Design the housing at the end of a drone's arm that holds the motor and shelters its speed controller.

- Datum: the motor's vertical axis; s runs toward the aircraft's body.
- Motor on top: 67 mm base, four M3 threads on a 32 mm circle at 45 degrees to s, leads through an 11 x 5 mm slot at s = 19, shaft end 1.5 mm below the base.
- Arm tube: 25 mm outside, level, axis 14.5 mm below the motor's base, ending at s = 52. A 3.2 mm cross hole lies at s = 70.
- Lid below: a 67 mm disc, 1.52 mm thick, with two M2.5 screws 29.5 mm either side of the axis, across s, and two 6.5 mm holes, of which at least one stays open as a drain. It carries a potted controller of 48 x 25 mm, 16.5 mm high with its lead block.
- A lamp shines away from the body through a lens 41 mm wide and 23.5 mm high.
- Loads: 55 N of lift, 2 N m of motor torque.
- The tube must come out for repair. Rain; 1,600 a year.

The pod must hold the motor square to the tube and come off again, so it is milled from one block of 6061-T6 and anodised.

The round part matches the motor at 67 mm, with 2 mm walls and a 2.5 mm roof. M3 x 6 screws through that roof reach 3.5 mm into the motor's base. Inside, 25 mm of height leaves 8.5 mm over the controller for screw heads and leads. A step lets the lid lie flush.

An eight-sided neck, 29 mm across, reaches to s = 88 and gives the tube a seat 36 mm long. It is slit underneath, and two M3 screws through small ears close it and take out the 0.1 mm of play. A third screw crosses pod and tube at s = 70, so the rotor can hardly tilt even if the clamp slackens. Behind the seat a 22 mm bore leads the wires into the chamber.

The wall is open for the lens, and has a short vent slot on each side. Rain that gets in there or through the motor runs out at the lid's drain.

CAD program (CadQuery, mm):

```python
"""Motor pod. x is s; z = 0 is the tube's axis, 14.5 mm below the motor's base."""

import math
import cadquery as cq

SIDES = (1, -1)
TUBE_D = 25
POD_D = 67
POD_H = 29
POD_ROOM = 63
POD_ROOF = 2.5
POD_END, POD_SEAT, POD_BORE, POD_WAY, FLARE_R, BEVEL_R = 88, 52, TUBE_D + 0.1, 22, 30, 12
CROSS_S, CLAMP_S, CLAMP_W, CLAMP_H, CLAMP_FOOT_R, SLIT_W = 70, (65, 82), 11, 7, 3.3, 1.8
SLIT_SAW, SLIT_S, SLIT_DEPTH = 40, 64, 10
POD_COVER_T = 1.52
POD_STEP_S = 34
POD_SCREW_R = 29.5
POD_BOSS_R = 3.3
POD_LENS_W, POD_LENS_H, POD_LENS_R = 41, 23.5, 3
VENT_ANGLES, VENT_H, VENT_CUTTER, VENT_IN = (111, 125), 4, 20, 3
LEAD_S, LEAD_SLOT, SHAFT_WAY = 19, (11, 5), 14
MOTOR_PCD = 32


def polar(radius, degrees):
    return radius * math.cos(math.radians(degrees)), radius * math.sin(math.radians(degrees))


POD_BEVEL = POD_H / (2 + math.sqrt(2))  # the neck is eight-sided
FLARE_S = math.sqrt((POD_D / 2 + FLARE_R) ** 2 - (POD_H / 2 + FLARE_R) ** 2)
POD_FLOOR = -POD_H / 2 + POD_COVER_T
POD_CEILING = POD_H / 2 - POD_ROOF
CLAMP_Z, SLIT_Z = -POD_H / 2 - CLAMP_H / 2, -POD_H / 2 - CLAMP_H + SLIT_DEPTH - SLIT_SAW / 2
MOTOR_HOLES = [polar(MOTOR_PCD / 2, 45 + 90 * k) for k in range(4)]
VENT_R = POD_D / 2 - VENT_IN + VENT_CUTTER / 2


def pod_plan():
    """The round pod and its neck, with a flare between them."""
    k = POD_D / 2 / (POD_D / 2 + FLARE_R)
    x, y = k * FLARE_S, k * (POD_H / 2 + FLARE_R)
    return (
        cq.Workplane("XY", origin=(0, 0, -POD_H / 2))
        .moveTo(POD_END, -POD_H / 2)
        .lineTo(POD_END, POD_H / 2)
        .lineTo(FLARE_S, POD_H / 2)
        .tangentArcPoint((x, y), relative=False)
        .threePointArc((-POD_D / 2, 0), (x, -y))
        .tangentArcPoint((FLARE_S, -POD_H / 2), relative=False)
        .close()
    )


def room_plan():
    """The room inside the wall, rounded into the two screw bosses."""
    wall, r = POD_ROOM / 2, 3.3
    y = ((wall - r) ** 2 + POD_SCREW_R**2 - (POD_BOSS_R + r) ** 2) / (2 * POD_SCREW_R)
    x = math.sqrt((wall - r) ** 2 - y**2)
    wx, wy = x * wall / (wall - r), y * wall / (wall - r)
    k = POD_BOSS_R / (POD_BOSS_R + r)
    bx, by = k * x, POD_SCREW_R + k * (y - POD_SCREW_R)
    return (
        cq.Workplane("XY", origin=(0, 0, POD_FLOOR))
        .moveTo(wx, -wy)
        .threePointArc((wall, 0), (wx, wy))
        .tangentArcPoint((bx, by), relative=False)
        .tangentArcPoint((-bx, by), relative=False)
        .tangentArcPoint((-wx, wy), relative=False)
        .threePointArc((-wall, 0), (-wx, -wy))
        .tangentArcPoint((-bx, -by), relative=False)
        .tangentArcPoint((bx, -by), relative=False)
        .tangentArcPoint((wx, -wy), relative=False)
        .close()
    )


def vent_plan(side):
    """A slot with round ends in the pod's wall."""
    a, b = (side * angle for angle in VENT_ANGLES)
    inner, outer = VENT_R - VENT_CUTTER / 2, VENT_R + VENT_CUTTER / 2
    return (
        cq.Workplane("XY", origin=(0, 0, -VENT_H / 2))
        .moveTo(*polar(inner, a))
        .threePointArc(polar(inner, (a + b) / 2), polar(inner, b))
        .tangentArcPoint(polar(outer, b), relative=False)
        .threePointArc(polar(outer, (a + b) / 2), polar(outer, a))
        .tangentArcPoint(polar(inner, a), relative=False)
        .close()
    )


def clamp_ears():
    """Seen from the side: a round ear for each screw, blended into the neck."""
    r, neck, foot = CLAMP_H / 2, -POD_H / 2, CLAMP_FOOT_R
    ears = [corner for s in CLAMP_S for corner in ((s - r, neck), (s - r, neck - CLAMP_H), (s + r, neck - CLAMP_H), (s + r, neck))]
    return (
        cq.Workplane("XZ", origin=(0, CLAMP_W / 2, 0))
        .polyline([(POD_SEAT, neck + 1), (POD_SEAT, neck), *ears, (POD_END + foot, neck), (POD_END + foot, neck + 1)])
        .close()
        .extrude(CLAMP_W)
        .edges("|Y")
        .edges("<Z")
        .fillet(r - 0.1)
        .edges("|Y")
        .edges(cq.selectors.BoxSelector((POD_SEAT + 1, -1, neck - 0.1), (POD_END + 1, 1, neck + 0.1)))
        .fillet(foot)
    )


def lens_window():
    """From the pod's floor, out through the wall."""
    return (
        cq.Workplane("XY", origin=(-POD_D, 0, POD_FLOOR))
        .box(POD_D, POD_LENS_W, POD_LENS_H, centered=(False, True, False))
        .edges("|X and >Z")
        .fillet(POD_LENS_R)
    )


half = POD_H / 2

# one edge of the neck; it runs out in the flare
section = [(half + BEVEL_R, half - POD_BEVEL), (half, half - POD_BEVEL), (half - POD_BEVEL, half), (half + BEVEL_R, half)]
runout = cq.Solid.makeCone(BEVEL_R, BEVEL_R + POD_BEVEL, POD_BEVEL, cq.Vector(FLARE_S, half + BEVEL_R, half - POD_BEVEL), cq.Vector(0, 0, 1))
bevel = (
    cq.Workplane("YZ", origin=(FLARE_S, 0, 0))
    .polyline(section)
    .close()
    .extrude(POD_END)
    .union(cq.Workplane(obj=runout))
)
bevels = bevel.mirror("XZ", union=True).mirror("XY", union=True)

pod = pod_plan().extrude(POD_H).cut(bevels).union(clamp_ears())
pod = pod.cut(cq.Workplane("YZ", origin=(POD_END, 0, 0)).rect(2 * POD_D, 2 * POD_D).extrude(POD_D))

# the cover's seat, the room and its openings
pod = pod.cut(
    cq.Workplane("XY", origin=(POD_STEP_S - 2 * POD_D, 0, -half))
    .box(2 * POD_D, 2 * POD_D, POD_COVER_T, centered=(False, True, False))
)
pod = pod.cut(room_plan().extrude(POD_CEILING - POD_FLOOR))
pod = pod.cut(lens_window())
for side in SIDES:
    pod = pod.cut(vent_plan(side).extrude(VENT_H))
pod = pod.cut(
    cq.Workplane("XY", origin=(0, 0, POD_CEILING))
    .circle(SHAFT_WAY / 2)
    .pushPoints(MOTOR_HOLES)
    .circle(1.7)
    .pushPoints([(LEAD_S, 0)])
    .slot2D(*LEAD_SLOT, 90)
    .extrude(POD_ROOF)
)

# the tube's bore, with a chamfer at its mouth, and the way into the room
pod = pod.cut(
    cq.Workplane("XY")
    .polyline([
        (POD_END, 0),
        (POD_END, POD_BORE / 2 + 0.5),
        (POD_END - 0.5, POD_BORE / 2),
        (POD_SEAT, POD_BORE / 2),
        (POD_SEAT, POD_WAY / 2),
        (25, POD_WAY / 2),
        (25, 0),
    ])
    .close()
    .revolve(360, (0, 0, 0), (1, 0, 0))
)

# the clamp's slit and the screws
pod = pod.cut(
    cq.Workplane("XZ", origin=(POD_END, SLIT_W / 2, SLIT_Z))
    .slot2D(2 * (POD_END - SLIT_S) + SLIT_SAW, SLIT_SAW)
    .extrude(SLIT_W)
)
pod = pod.cut(
    cq.Workplane("XZ", origin=(0, POD_H, 0))
    .pushPoints([(CROSS_S, 0), *[(s, CLAMP_Z) for s in CLAMP_S]])
    .circle(3.2 / 2)
    .extrude(2 * POD_H)
)
pod = pod.cut(
    cq.Workplane("XY", origin=(0, 0, POD_FLOOR))
    .pushPoints([(0, side * POD_SCREW_R) for side in SIDES])
    .circle(2.5 / 2)
    .extrude(6)
)

result = pod
```
